- The catch wheel of a robot joint's power-off brake. When power fails, a sprung 3 mm steel pin moves in radially and stops it.
- It sits on a motor shaft of 11.96 mm, which has two flats 11 mm apart here, and must be free to turn on it.
- Friction washers, 12.2 mm inside and 18 mm outside, clamp it from both sides. They let it slip at 0.8 N m at most, so the pin never sees more.
- Pin: its tip stands 12.0 mm from the shaft's axis when drawn back, and 9.5 mm when out. Its axis lies at the middle of this part's thickness.
- Room between the washers: up to 2.2 mm.
- The joint may sag by no more than 1 degree before the catch; the gear between is 100:1.
- Dry, dusted with lining wear. 1,200 a year.

The pin's two positions draw the outline. Arms out to a radius of 11.5 mm clear the drawn-back pin by 0.5 mm, and a core of 9 mm radius, the same as the friction washers, clears the tip by 0.5 mm when it is out.

Six arms put a catch every 60 degrees of the motor, which is at most 0.6 degrees at the joint. Each is 3 mm wide and leaves about 8 mm for the 3 mm pin to drop into.

At 0.8 N m the pin pushes with 84 N, since the edge of its tip meets the arm 9.5 mm out. On an arm 3 mm wide and 1.9 mm thick that bends the root to less than 20 MPa. The arm's side leans 18 degrees to the pin there, so it also pushes the pin back with 26 N. Friction has to hold that: at 0.2, dry steel gives 16 N at the arm and at least 16 N in the pin's guide, so both must stay free of grease. Fillets of 0.8 mm ease the corners.

A flat shape like this is quickest by laser from sheet. Stainless 304 won't rust against the linings. The bore is cut small and reamed to 12 mm, so the star turns freely, and tumbling takes off the burrs that would score the linings.

The part in CadQuery (millimetres):

```python
"""Brake star."""

import cadquery as cq

SHAFT_D = 12
STAR_T, STAR_D, STAR_ARM, STAR_ARMS = 1.9, 23, 3, 6
CLUTCH_D = 18


arms = (
    cq.Workplane("XY")
    .polarArray(STAR_D / 2 - STAR_ARM, 0, 360, STAR_ARMS)
    .rect(2 * STAR_ARM, STAR_ARM)
    .extrude(STAR_T)
)

# The arm tips and the roots at the disc share one radius
star = (
    cq.Workplane("XY")
    .circle(CLUTCH_D / 2)
    .extrude(STAR_T)
    .union(arms)
    .edges("|Z")
    .fillet(0.8)
    .faces(">Z")
    .workplane(origin=(0, 0, 0))
    .hole(SHAFT_D)
)

result = star
```
